Two batteries of 600 g each ride behind the pan motor of a camera head, one on each side of this bracket. Taking heights above ground and x from the pan axis, the bracket bears on a round housing 100 across between 1128 and 1192, with M4 threads at 1143 and 1172, 35° either side of −x. Each battery covers x −222 to −92 and height 1102 to 1195, with its inner face at y ±14, and is held by M4 screws at x −212, height 1170 and x −102, height 1115. Their leads come out of the inner faces at x −122, height 1122. Below 1128 the housing narrows to a neck 74 across, and both leads must reach a 10 mm hole in the neck's −x side, also at height 1122. An arm turns overhead from 1215 up. Shocks of 3 g, sun and rain are normal. One per head, 12 a year.

At 3 g the batteries pull with 35 N about 107 mm from the housing, or 3.8 N m. Printed solid, the bracket itself weighs 0.73 kg and adds 21 N at 74 mm, or 1.6 N m. The two rows of screws are 29 mm apart and the screws stand 35° off the pull, so each upper screw sees about 114 N. A plastic part can carry that, and printing in PETG makes the hidden cable way at no extra work.

A spine 28 thick fills the space between the batteries. It thickens to 44 at its root and ends in a curved foot, 8 mm thick, that wraps 49° to each side of the housing. The whole underside is one plane, so it prints standing on it, and the bending stress runs within the layers.

An 8 mm bore along the spine meets a cross bore at x −122, so both leads run inside as far as the foot. They cross the last 13 mm to the neck in the open, under the housing. The bore is narrower than the neck's hole, which keeps the leads off the metal edge. The 5 mm cross holes take M4 brass inserts from both faces.

CAD program (CadQuery, mm):

```python
"""Pack mount."""

import math
import cadquery as cq


def polar(radius, angle):
    return radius * math.cos(math.radians(angle)), radius * math.sin(math.radians(angle))


CLEAR = {3: 3.4, 4: 4.5, 5: 5.5, 6: 6.6, 8: 9}
SIDES = (1, -1)
BARREL_FROM = -4
PAN_FACE = 1196
PAN_BODY = (100, 1128)
PACK_X = (-222, -92)
PACK_Z = (1102, 1195)
SPINE_HALF = 14
PACK_SCREWS = [(-212, 1170), (-102, 1115)]
MOUNT_D = 116
MOUNT_ANGLE = 35
MOUNT_SCREW_Z = (1143, 1172)


def disc(diameter, z0, z1):
    """Feature: a round boss, or a round recess, from z0 to z1."""
    return cq.Workplane("XY", origin=(0, 0, z0)).circle(diameter / 2).extrude(z1 - z0)


def block(xs, ys, zs, radius):
    """Feature: a pad or a pocket with round upright corners."""
    return (
        cq.Workplane("XY", origin=(xs[0], ys[0], zs[0]))
        .box(xs[1] - xs[0], ys[1] - ys[0], zs[1] - zs[0], centered=False)
        .edges("|Z")
        .fillet(radius)
    )


PACK_WAY_Z = 1122


def mount_screws(radius, diameter, depth):
    screws = cq.Workplane("XY")
    for s in SIDES:
        angle = 180 + s * MOUNT_ANGLE
        plane = cq.Plane(
            origin=(*polar(radius, angle), 0),
            xDir=(0, 0, 1),
            normal=(*polar(1, angle), 0),
        )
        screws = screws.add(
            cq.Workplane(plane)
            .pushPoints([(z, 0) for z in MOUNT_SCREW_Z])
            .circle(diameter / 2)
            .extrude(-depth)
            .solids()
            .vals()
        )
    return screws.combine()


def make_pack_mount():
    """The spine between the gimbal's two batteries, with its foot on the pan body."""
    nose = PACK_X[0] - 4
    bottom = PACK_Z[0] - 2
    sector = (
        cq.Workplane("XY", origin=(0, 0, bottom))
        .polyline([(0, 0), polar(120, 180 - MOUNT_ANGLE - 14), polar(120, 180 + MOUNT_ANGLE + 14)])
        .close()
        .extrude(100)
    )
    spine_side = cq.Workplane("XZ", origin=(0, SPINE_HALF, 0))
    nose_face = cq.Workplane("YZ", origin=(nose, 0, 0))
    way_end = -PAN_BODY[0] / 2 + 2 - 80

    return (
        disc(MOUNT_D, bottom, PAN_FACE + BARREL_FROM)
        .intersect(sector)
        .union(block((nose, -PAN_BODY[0] / 2), (-SPINE_HALF, SPINE_HALF), (bottom, PACK_Z[1] + 2), 3))
        .union(block((PACK_X[1] + 0.5, -PAN_BODY[0] / 2), (-22, 22), (bottom, PACK_Z[1]), 3))
        .cut(disc(PAN_BODY[0] + 0.1, bottom, PACK_Z[1] + 2))
        .cut(mount_screws(MOUNT_D / 2, CLEAR[4], 9))
        .cut(spine_side.pushPoints(PACK_SCREWS).circle(5 / 2).extrude(2 * SPINE_HALF))
        .cut(cq.Workplane("YZ", origin=(way_end, 0, PACK_WAY_Z)).circle(8 / 2).extrude(80))
        .cut(spine_side.pushPoints([(-122, PACK_WAY_Z)]).circle(8 / 2).extrude(2 * SPINE_HALF))
        .cut(nose_face.pushPoints([(0, 1152)]).circle(18 / 2).extrude(2))
        .cut(nose_face.pushPoints([(0, z) for z in (1112, 1126, 1174, 1186)]).circle(7 / 2).extrude(1.5))
    )


result = make_pack_mount()
```
